The electronics box on our walker needs a lid; we make twelve a year. Measure x from the box's front face and y from its middle.

The box is 140 mm deep and 442 mm long over its end panels, which the lid also covers. Flanges 16 mm wide run along front and rear. They hold M3 nuts at x 10 (y −210, −164, −109, 24, 109, 164, 210) and at x 130 (y −210, 0, 210).

Two camera leads with their plugs come down at x 62, y 105, through a stock grommet for an 18 mm hole in 4 mm sheet. A speaker of 68 × 83 mm is taped on at x 48, y 44. Computers inside give off up to 50 W; the box's back wall has a 60 mm fan and vents for it. The power board lies under y −202 to −98, and no drips may fall on it.

Technicians lift the lid off now and then, and someone will lean a hand on it: 100 N.

Nothing here asks for a bend, so the lid is one flat plate, laser-cut from frosted acrylic. The grommet wants 4 mm, and the load agrees. A 100 N hand on the 108 mm between the flanges makes 2.7 N m. Spread over an equal width, that is about 9 MPa, far below what acrylic breaks at.

The plate is 140 × 442 mm, flush with the box on all sides. Ten 3.4 mm holes match the nuts and leave 0.4 mm for the tolerance of the folded flanges. The leads get their 18 mm hole.

The fan and the back wall's vents carry off most of the heat. Warm air that gathers under the lid leaves through four slots of 38 × 3 mm, in two pairs at y −85 and y 135; with their 4.5 cm² they would pass only a few watts without the fan. These places miss the speaker, and the nearer pair stays 11 mm clear of the power board. The slots are too narrow for a finger. All cuts are made in one pass of the laser.

The model, in build123d:

```python
"""Box lid."""

from build123d import *

PANE_T = 4
BOX_D = 140
BOX_L = 434
LID_SCREWS = [(10, y) for y in (-210, -164, -109, 24, 109, 164, 210)] + [(BOX_D - 10, y) for y in (-210, 0, 210)]
LID_SLOTS, LID_WAY = [(x, y) for x in (34, 104) for y in (-85, 135)], (62, 105)
WAY_D = 18
CLEAR = {3: 3.4, 4: 4.5, 5: 5.5, 6: 6.6, 8: 8.5}
CUT = Mode.SUBTRACT


def pane(length, width, thickness=PANE_T, at=(0, 0), bores=(), radius=1):
    """A flat rectangle with rows of holes: (points, diameter)."""
    with BuildPart() as piece:
        with BuildSketch():
            with Locations(at):
                RectangleRounded(length, width, radius)
            for points, d in bores:
                with Locations(*points):
                    Circle(d / 2, mode=CUT)
        extrude(amount=thickness)
    return piece.part


with BuildPart() as lid:
    add(pane(BOX_D, BOX_L + 2 * PANE_T, PANE_T, (BOX_D / 2, 0), [(LID_SCREWS, CLEAR[3]), ([LID_WAY], WAY_D)]))
    with BuildSketch(), Locations(*LID_SLOTS):
        SlotOverall(38, 3)
    extrude(amount=PANE_T, mode=CUT)

result = lid.part
```
